In a servo's folded gear train, this wheel turns over a fixed hood that covers the motor's pinion. Height zero is the wheel's underside.

- Driven by a hardened pinion of 10 teeth, module 0.3, 20°, profile shift +0.35, spanning −0.5 to 1.95, 9.0 mm away. Ratio 5:1.
- The hood is up to 6.6 mm across, its centre 0.15 mm off this wheel's axis; a 3 mm nose on it ends at 3.75 and carries the wheel endwise.
- Carries a steel pinion with a 3.0 mm shank, 1.8 long, whose teeth start at 5.6. That pinion alone runs on the axle pin.
- At 9.0 mm on the driving side turns another pinion, 6.85 mm across, from 2.0 up to a wheel at 6.0.
- Torque up to 79 mN·m at stall, before losses; greased.
- 200,000 a year.

The hood stands where a hub would normally be, so the hub is a cup: 10 mm outside, with a 7.4 mm recess 3.8 mm deep. That leaves 0.25 mm beside the hood and 0.05 mm over its nose. The neighbouring pinion passes the cup by 0.57 mm.

Above the cup a 6 mm neck ends at 5.6, where the carried pinion must start. Its 2.97 mm bore grips the 3.0 mm shank over 1.5 mm, between the lead-ins of bore and shank.

The ratio gives 50 teeth, shifted in to match the pinion. Tooth force is 79 / 7.5 = 10.5 N; on a 1.5 mm face, with a form factor of 0.33 for teeth shifted in, that is about 10.5 / (1.5 × 0.3 × 0.33) = 71 MPa at the root. Brass bears it and cuts fast. Hub, tip circle and bore are turned in one holding so that the teeth run true to the pinion, the recess in a second, and then the teeth are hobbed.

The model, in CadQuery:

```python
"""Gear B wheel. Its hollow hub covers the fixed hood and lifts the carried pinion to the wheel that it drives."""

from math import acos, atan, atan2, cos, hypot, pi, radians, sin, sqrt, tan
import cadquery as cq

STAGE_2 = dict(module=0.3, pinion=10, wheel=50, shift=0.35)  # the driving pinion and this wheel
PRESSURE_ANGLE = 20
TOOTH_DEPTH = 2.25
ROOT_FILLET = 0.38
THINNING = 0.01
FINE_CHAMFER = 0.15
B_FACE = 1.5
B_HUB_D = 10.0
B_HUB_H = 4.8
B_NECK_D = 6.0
B_H = 5.6
B_RECESS_D = 7.4
B_RECESS_H = 3.8
B_BORE = 2.97


def tip_radius(module, teeth, shift):
    return module * (teeth / 2 + 1 + shift)


def toothed(module, teeth, shift, thinning=THINNING):
    """An involute spur gear's outline, with a tooth on +X and a fillet at each root."""
    angle, fillet_r = radians(PRESSURE_ANGLE), ROOT_FILLET * module
    base, tip = module * teeth / 2 * cos(angle), tip_radius(module, teeth, shift)
    root = tip - TOOTH_DEPTH * module

    def half_angle(r):
        roll = acos(base / r)
        return (pi / 2 + 2 * shift * tan(angle) - thinning / module) / teeth + tan(angle) - angle - tan(roll) + roll

    # The fillet meets the flank at its foot, on the involute, and the root circle at its toe
    centre = root + fillet_r
    unwound = sqrt(centre ** 2 - base ** 2)
    foot = hypot(base, unwound - fillet_r)
    spread = atan(unwound / base) - atan((unwound - fillet_r) / base)
    toe_turn = half_angle(foot) + spread
    half_sweep = atan2(foot * sin(spread), centre - foot * cos(spread)) / 2
    x, y = centre - fillet_r * cos(half_sweep), fillet_r * sin(half_sweep)
    corners = [(root, toe_turn), (hypot(x, y), toe_turn - atan2(y, x))]
    corners += [(r, half_angle(r)) for r in (foot, (foot + tip) / 2, tip)]

    # Up one side of the tooth and down the other
    tooth = [(r, -turn) for r, turn in corners] + corners[::-1]
    outline, pitch = cq.Workplane("XY"), 2 * pi / teeth
    for k in range(teeth):
        p = [(r * cos(turn + k * pitch), r * sin(turn + k * pitch)) for r, turn in tooth]
        outline = outline.lineTo(*p[0]) if k else outline.moveTo(*p[0])
        outline = (
            outline.threePointArc(p[1], p[2])
            .threePointArc(p[3], p[4])
            .lineTo(*p[5])
            .threePointArc(p[6], p[7])
            .threePointArc(p[8], p[9])
        )
    return outline.close()


def wheel(stage, thinning=THINNING):
    return toothed(stage["module"], stage["wheel"], -stage["shift"], thinning)


def cylinder(d, h):
    return cq.Workplane("XY").circle(d / 2).extrude(h)


gear = (
    wheel(STAGE_2)
    .extrude(B_FACE)
    .union(cylinder(B_HUB_D, B_HUB_H))
    .union(cylinder(B_NECK_D, B_H))
    .cut(cylinder(B_RECESS_D, B_RECESS_H))
)

# A through bore with a lead-in at the top
result = gear.faces(">Z").workplane(origin=(0, 0, B_H)).cskHole(B_BORE, B_BORE + 2 * FINE_CHAMFER, 90)
```
